- Holds a turning hose spigot on a pool cleaner's neck; tightened and undone by hand.
- Datum: the neck's shoulder, z = 0, z toward the hose.
- Neck: right-handed thread, 50 mm over crests, 48.1 mm at the root, 3 mm pitch, 1.5 turns, starting at z = 1.3 mm. End face at z = 7 mm. A rib 0.8 mm high, rounded to a 4 mm radius, lies in its first groove, half a turn from the thread's start, for a detent.
- Washer: 47 mm across, z = 7 to 8.5 mm.
- Spigot: flange 47 mm across and 2.5 mm thick on the washer, then a 41.8 mm journal. It must turn freely with about 0.5 mm of end play.
- A free wheel turns above z = 14.5 mm; its hub may carry small gate marks.
- 100 N pull on the spigot; constant knocking.
- Chlorine and sun; 20,000 a year.

An internal thread normally needs a core that unscrews. This one is only 0.95 mm deep, so a wall that can stretch 0.95 / 24.25 = 3.9% strips straight off. UV-stabilised polypropylene does that and resists chlorine.

The four grip lugs, 66 mm across, would stiffen the wall, so each has a slot behind it that leaves the threaded ring free to swell.

The nut bottoms on the shoulder, so hand force doesn't set the play. The roof's underside is at 11.5 mm, 0.5 mm above the flange. Its 42.4 mm hole clears the journal and still overlaps the flange by about 2 mm all round: 100 N gives roughly 0.35 MPa there.

Five notches in the thread, 12° apart, click over the neck's rib. The nut is 14 mm high, and a 0.3 mm dish in its top keeps the wheel's gate marks from rubbing.

The part in CadQuery (millimetres):

```python
"""Swivel nut."""

import cadquery as cq

DRAFT = 0.6
RUN_GAP = 0.3
NUT_H, NUT_R, NUT_LUG_R, NUT_LUG_W = 14, 28, 33, 28
NUT_LUG_WALL = 2
THREAD_D, THREAD_PITCH, THREAD_LENGTH, THREAD_TURNS = 50, 3, 7, 1.5
THREAD_DEPTH, THREAD_ROOT_W, THREAD_CREST_W, THREAD_PLAY = 0.95, 2, 0.8, 0.2
THREAD_START, NUT_THREAD_TURN = 1.3, 135  # the neck's thread above its shoulder, and the nut's turned from it
THREAD_ROOT_R = THREAD_D / 2 - THREAD_DEPTH
NIB_R, NIB_H, NOTCHES, NOTCH_STEP = 4, 0.8, 5, 12  # the detent that keeps the nut from shaking loose
WASHER_T = 1.5
END_PLAY = 0.5
SPIGOT_FLANGE_D = 47
SPIGOT_FLANGE_T = 2.5
JOURNAL_D = 41.8  # the spigot's, which turns in the nut's hole


def turned(profile):
    """A body of revolution about z, from (radius, height) corners."""
    return cq.Workplane("XZ").polyline(profile).close().revolve(360, (0, 0), (0, 1))


def lugs(base, radius, width, height, draft):
    """Four round-ended lugs in a cross, which narrow away from the base plane."""
    arm = base.rect(2 * (radius + 1), width).extrude(height, taper=draft)
    disc = base.circle(radius).extrude(height, taper=draft)
    return arm.union(arm.rotate((0, 0, 0), (0, 0, 1), 90)).intersect(disc)


def thread_ridge(root, way):
    """A right-handed moulded thread that starts on +x and stands out from (way 1) or in from (-1) the radius root."""
    flank = (THREAD_ROOT_W - THREAD_CREST_W) / 2 / THREAD_DEPTH
    section = [(root + way * high, side * (THREAD_ROOT_W / 2 - flank * high)) for high, side in ((-0.1, -1), (THREAD_DEPTH - 0.05, -1), (THREAD_DEPTH, 1), (-0.1, 1))]
    helix = cq.Wire.makeHelix(THREAD_PITCH, THREAD_PITCH * THREAD_TURNS, root)
    return cq.Workplane("XZ").polyline(section).close().sweep(cq.Workplane(obj=helix), isFrenet=True)


def nib(play=0):
    """A round rib in the first groove of the neck's thread, or with play, a notch for it in the nut's."""
    return (
        cq.Workplane("XY")
        .center(NIB_R - NIB_H - THREAD_ROOT_R, 0)
        .circle(NIB_R + play)
        .extrude(THREAD_START + THREAD_PITCH / 2)
    )


NUT_ROOF = THREAD_LENGTH + WASHER_T + SPIGOT_FLANGE_T + END_PLAY


def make_swivel_nut():
    """Bottoms on the neck's shoulder, which sets the spigot's end play. A shallow dish in its top clears the wheel's gate marks."""
    thread, seat, hole = THREAD_D / 2 + THREAD_PLAY, SPIGOT_FLANGE_D / 2 + RUN_GAP, JOURNAL_D / 2 + RUN_GAP
    nut = lugs(cq.Workplane("XY"), NUT_LUG_R, NUT_LUG_W, NUT_H - 1, 1)
    # A slot through each lug leaves the threaded wall free to swell
    top = cq.Workplane("YX", origin=(0, 0, NUT_H))
    nut = nut.cut(lugs(top, NUT_LUG_R - NUT_LUG_WALL, NUT_LUG_W - 2 * NUT_LUG_WALL, NUT_H, DRAFT))
    nut = nut.union(turned([(0, 0), (NUT_R, 0), (NUT_R - 0.25, NUT_H), (0, NUT_H)]))
    nut = nut.cut(turned([(0, 0), (thread + 0.08, 0), (thread - 0.05, THREAD_LENGTH), (seat + 0.1, THREAD_LENGTH + 1), (seat, NUT_ROOF),
                          (hole + 0.3, NUT_ROOF), (hole, NUT_ROOF + 0.3), (hole, NUT_H - RUN_GAP), (seat - 0.5, NUT_H - RUN_GAP), (seat, NUT_H), (0, NUT_H)]))
    # Drawn tight: the ridge bears on the underside of the neck's thread
    under = (THREAD_ROOT_W + THREAD_CREST_W) / 2 - THREAD_PLAY * (THREAD_ROOT_W - THREAD_CREST_W) / (2 * THREAD_DEPTH) + 0.01
    nut = nut.union(
        thread_ridge(thread, -1)
        .rotate((0, 0, 0), (0, 0, 1), NUT_THREAD_TURN)
        .translate((0, 0, THREAD_START + THREAD_PITCH * NUT_THREAD_TURN / 360 - under))
    )
    # In its last sixth of a turn the ridge clicks over the neck's nib
    for i in range(NOTCHES):
        nut = nut.cut(nib(0.1).rotate((0, 0, 0), (0, 0, 1), NOTCH_STEP * (i - NOTCHES // 2)))
    return nut


result = make_swivel_nut()
```
